Inside the wrist box of a pneumatic glove, one hose has to feed five tubes. Design the body that does it; a lid 1.3 thick, with a tongue that reaches 1.2 into the body, is bonded on top.

Datum: the box's centre line at its rear face, x across the wrist, y toward the fingers, all tubes at z 0. Four finger tubes (3 bore, 5.5 outside) leave forward at x ±9.5 and ±28.5. The thumb's tube, the same size, leaves to the rear at x 19, and the hose (4 bore, 6.5 outside) at x -26. All are pushed on by hand over 6 mm. Inside the box there is room from y 11 to 23 for the body, from z -6.5 to 5 with the lid, and 66 across. The limits in y are the box's screw posts; the barbs and their tubes may reach past them at the sides. Pressure swings between -50 and +90 kPa, and 120 if a valve sticks. 20,000 a year.

A closed manifold can't be moulded with its room inside, so I make an open trough, and the lid closes it. It is ABS, which bonds well. It measures 64 x 8 and is 7 high, with walls and floor of 1.3.

At 120 kPa a long wall 5.7 high, taken as held only at the floor, sees 0.12 x 5.7² / 2 = 1.9 N mm per mm. On 1.3 of wall that is about 7 MPa, and the bonded lid helps as well. The lid itself is pushed up with about 40 N, spread over the whole rim.

The barbs are 1 larger than the bore of their tubes: five of 4 with a 1.7 way, and one of 5 with a 2.6 way for the hose, which carries everyone's air. All six lie in one plane, z 0. The mould parts there, so the barbs release cleanly and one slide on each side pulls the bores. The trough drafts by 1° both ways from that plane.

CAD program (FreeCAD, mm):

```python
"""Distributor. A trough that shares the hose's air among five barbs"""

import math

import FreeCAD as App
import Part
from FreeCAD import Vector

BARB_D = 4
BARB_BORE = 1.7
BARB_L = 6
HOSE_BARB_D = 5
HOSE_BARB_BORE = 2.6
BARB_RIDGE = 0.2
PORT_PITCH = 19
PORTS = [(k - 1.5) * PORT_PITCH for k in range(4)]
GALLERY_Y, GALLERY_L, GALLERY_W, GALLERY_H, GALLERY_WALL = 17, 64, 8, 7, 1.3
HOSE_X, THUMB_PORT_X = -26, 19
DRAFT = 1


def barb(at, way, d=BARB_D, length=BARB_L, root=1):
    """A hose barb from at along way; it reaches by root into what carries it."""
    shank, ridge = d / 2 - BARB_RIDGE, length - 2.5
    stem = Part.makeCylinder(shank, root + ridge - 0.5, at - way * root, way)
    flare = Part.makeCone(shank, d / 2, 0.5, at + way * (ridge - 0.5), way)
    tip = Part.makeCone(d / 2, shank - 0.15, length - ridge, at + way * ridge, way)
    return stem.multiFuse([flare, tip]).removeSplitter()


def rounded(length, width, radius, inset=0):
    x, y, r = length / 2 - radius, width / 2 - radius, radius - inset
    arcs = []
    for k, (cx, cy) in enumerate([(x, y), (-x, y), (-x, -y), (x, -y)]):
        circle = Part.Circle(Vector(cx, cy, 0), Vector(0, 0, 1), r)
        arcs.append(Part.ArcOfCircle(circle, k * math.pi / 2, (k + 1) * math.pi / 2))
    edges = []
    for k, arc in enumerate(arcs):
        following = arcs[(k + 1) % 4]
        edges.append(arc.toShape())
        edges.append(Part.LineSegment(arc.EndPoint, following.StartPoint).toShape())
    return Part.Wire(edges)


GALLERY_LOW = -4.2
GALLERY_TOP = GALLERY_LOW + GALLERY_H
FRONT_BARBS, REAR_BARBS = GALLERY_Y + GALLERY_W / 2, GALLERY_Y - GALLERY_W / 2


def gallery_outline(inset=0, z=0):
    return rounded(GALLERY_L, GALLERY_W, 2, inset).translated(Vector(0, GALLERY_Y, z))


def tapered(inset, z, height, taper):
    """The gallery's outline drawn out from z with draft (downward, if height is negative)."""
    far_inset = inset + abs(height) * math.tan(math.radians(taper))
    return Part.makeLoft([gallery_outline(inset, z), gallery_outline(far_inset, z + height)], True, True)


def gallery_room():
    return tapered(GALLERY_WALL, GALLERY_TOP, GALLERY_WALL - GALLERY_H, DRAFT)


GALLERY_PORTS = [(x, FRONT_BARBS, 1, BARB_D, BARB_BORE) for x in PORTS] + [
    (THUMB_PORT_X, REAR_BARBS, -1, BARB_D, BARB_BORE),
    (HOSE_X, REAR_BARBS, -1, HOSE_BARB_D, HOSE_BARB_BORE),
]

trough = tapered(0, 0, GALLERY_TOP, DRAFT).fuse(tapered(0, 0, GALLERY_LOW, DRAFT))
barbs, bores = [], []
for x, y, way, d, bore in GALLERY_PORTS:
    at, out = Vector(x, y, 0), Vector(0, way, 0)
    barbs.append(barb(at, out, d))
    bores.append(Part.makeCylinder(bore / 2, GALLERY_W + BARB_L, at - out * (GALLERY_W / 2), out))
trough = trough.multiFuse(barbs).removeSplitter()
trough = trough.cut(bores).cut(gallery_room())

result = trough.removeSplitter()
Part.show(result)
```
